The lower end of a strut, where a catamaran's hull is pinned to its middle body, must take hold of an eye.

Datum: the pin's axis; z runs outboard along the strut tube.
- Tube: 316, 18 × 2 mm, starting at z 32.
- Eye: 20 mm wide, 13 mm thick at the front struts and 8 mm aft. It arrives at 45° to the tube, and its end reaches 11.6 mm from the pin.
- Pin: 8 mm, head 14 mm across, with 23.2 mm of shank between head and washer. The nut must not clamp this part.
- Loads: 1.03 kN across the tube and 0.98 kN along it; at the front also 345 N along the pin.
- Brackish water. The pin is drawn often, by hand.
- 160 a year.

316 matches the tube, welds to it and stands brackish water. The body is turned from 26 mm bar, slotted on the mill and drilled in a jig.

The slot is 14 mm wide: half a millimetre a side for the 13 mm eye, which locates the hull, and 3 mm a side for the 8 mm one, which floats. It runs 14 mm past the pin, so the slanting eye's corner clears the throat by 2.4 mm.

Flats bring the fork to 23 mm across, 0.2 mm less than the pin's shank, so the nut never squeezes the cheeks. These are 4.5 mm thick. At the throat the cross load gives about 35 MPa, and 345 N on one cheek about 95 MPa.

Behind the head the body tapers to the tube's 18 mm. A 13.7 mm spigot, 12 mm long, centres the tube for welding.

The model, in build123d:

```python
"""Low fork."""

from functools import cache
from build123d import *

SIDES = (-1, 1)  # the two ways along the pin, which is x
DOWN = (0, 0, -1)
FORWARD = (-1, 0, 0)
TUBE_D = 18
TUBE_WALL = 2
FORK_D = 26
FORK_TIP = 12
FORK_HEAD = 24
FORK_SLOT = 14
FORK_THROAT = 14
LOW_FORK_L = 32
PIN_D = 8


def toward(at, way, x=None):
    """The place at a point whose z points a given way."""
    return (Plane(at, x, way) if x else Plane(at, z_dir=way)).location


def hole(d, at, depth, along=DOWN, **more):
    return {"at": tuple(at), "along": tuple(along), "d": d, "depth": depth, **more}


@cache
def hole_shape(d, depth, tap, tap_depth, countersink):
    """A hole along z, with its thread at the major diameter."""
    if tap and tap_depth >= depth:
        d, tap = tap, None
    mouth = [(tap / 2, 0), (tap / 2, tap_depth), (d / 2, tap_depth)] if tap else [(countersink / 2, 0), (d / 2, (countersink - d) / 2)] if countersink else [(d / 2, 0)]
    with BuildPart() as shape:
        revolve(half_section([(0, -0.5), (mouth[0][0], -0.5), *mouth[0 if countersink else 1:], (d / 2, depth), (0, depth)]))
    return shape.part


def drill(holes):
    """Cuts the holes from the part that is being built."""
    shapes = [hole_shape(h.get("ream", h["d"]), h["depth"], h.get("tap"), h.get("tap_depth"), h.get("countersink")) for h in holes]
    add([toward(h["at"], h["along"]) * shape for h, shape in zip(holes, shapes)], mode=Mode.SUBTRACT)


def half_section(points):
    """The section of a round piece from (radius, z) points; a third value is a chamfer, or a fillet if negative."""
    with BuildSketch(Plane.XZ) as section:
        with BuildLine():
            Polyline([p[:2] for p in points], close=True)
        make_face()
        for r, z, size in (p for p in points if len(p) == 3):
            corner = section.vertices().sort_by_distance((r, z))[0]
            chamfer(corner, size) if size > 0 else fillet(corner, -size)
    return section.sketch


def block(x, y, z, mode=Mode.ADD):
    """A square feature between three pairs of limits on the part that is being built."""
    with Locations((sum(x) / 2, sum(y) / 2, sum(z) / 2)):
        Box(abs(x[1] - x[0]), abs(y[1] - y[0]), abs(z[1] - z[0]), mode=mode)


PIN_EYE = [hole(PIN_D + 0.2, (FORK_D / 2, 0, 0), FORK_D + 1, FORWARD)]
FORK_SPIGOT, PIN_GRIP = TUBE_D / 2 - TUBE_WALL - 0.15, FORK_D - 3
FORK_BODY = [(0, -FORK_TIP), (FORK_D / 2, -FORK_TIP, 2), (FORK_D / 2, FORK_HEAD - 4), (TUBE_D / 2, FORK_HEAD)]
LOW_FORK = [*FORK_BODY, (TUBE_D / 2, LOW_FORK_L), (FORK_SPIGOT, LOW_FORK_L), (FORK_SPIGOT, LOW_FORK_L + 12, 1), (0, LOW_FORK_L + 12)]


def fork(section):
    with BuildPart() as part:
        revolve(half_section(section))
        block((-FORK_SLOT / 2, FORK_SLOT / 2), (-FORK_D, FORK_D), (-FORK_TIP, FORK_THROAT), Mode.SUBTRACT)
        for side in SIDES:  # flats for the pin's head and nut
            block((side * PIN_GRIP / 2, side * FORK_D), (-FORK_D, FORK_D), (-FORK_TIP, FORK_THROAT), Mode.SUBTRACT)
        drill(PIN_EYE)
    return part.part


@cache
def make_low_fork():
    return fork(LOW_FORK)


result = make_low_fork()
```
